Design the nozzle of a small jet pump that refills the fuel bucket in a car's tank. It turns a branch of the pump's flow into a fast jet aimed down a mixing tube.

Measure from the shoulder at the back of its seat, along the jet. The seat is a plain acetal bore of 4.00 mm, 6 mm long, with a 3 mm feed passage behind it. Then comes an open chamber, where tank fuel must flow in round the jet. The mixing tube starts at 15.3 mm with a bore of 4.5 mm. The nozzle can only be put in through that tube.

The pressure across it is 200 kPa, in filtered petrol with ethanol. It may use about 20 L/h, no more, since the rest belongs to the engine. It must stay put and keep its hole size for the car's life. 100,000 a year.

The hole sets the flow. At 200 kPa petrol leaves at 23 m/s, and a 0.6 mm orifice with a coefficient of 0.8 passes 19 L/h. A hole that small wants a clean edge and a steady size, so I turn and drill the piece in free-cutting brass C360.

A 0.6 mm drill shouldn't go deep. I bore 2 mm from behind to a depth of 8.6 mm, which leaves only about 1.5 mm for the small drill.

The outside is 4.08 mm: it passes the 4.5 mm tube and presses into the 4.00 mm seat with 0.08 mm of interference. A knurl near the seat's outer end adds grip, and a 0.2 mm chamfer at the back leads it in. Of the 10 mm length, 6 mm sits in the bore. The last 3 mm tapers to a 1.6 mm tip, so that fuel can close in round the jet before the mixing tube.

CAD program (FreeCAD, mm):

```python
"""Nozzle; the knurl near the outer end of its seat is not modelled."""

from math import radians, tan
import FreeCAD as App
import Part
from FreeCAD import Vector

NOZZLE_D = 4.08
NOZZLE_L = 10
NOZZLE_BORE = 2
NOZZLE_DEPTH = 8.6
NOZZLE_CONE = 3
NOZZLE_TIP = 1.6
ORIFICE = 0.6

r, point = NOZZLE_D / 2, NOZZLE_BORE / 2 / tan(radians(59))
shoulder = NOZZLE_L - NOZZLE_CONE
bore_end = NOZZLE_DEPTH - point

nozzle = Part.makeCone(r - 0.2, r, 0.2).multiFuse([
    Part.makeCylinder(r, shoulder - 0.2, Vector(0, 0, 0.2)),
    Part.makeCone(r, NOZZLE_TIP / 2, NOZZLE_CONE, Vector(0, 0, shoulder)),
])
nozzle = nozzle.cut(Part.makeCylinder(NOZZLE_BORE / 2, bore_end))
nozzle = nozzle.cut(Part.makeCone(NOZZLE_BORE / 2, 0, point, Vector(0, 0, bore_end)))
nozzle = nozzle.cut(Part.makeCylinder(ORIFICE / 2, NOZZLE_L))

result = nozzle
Part.show(result)
```
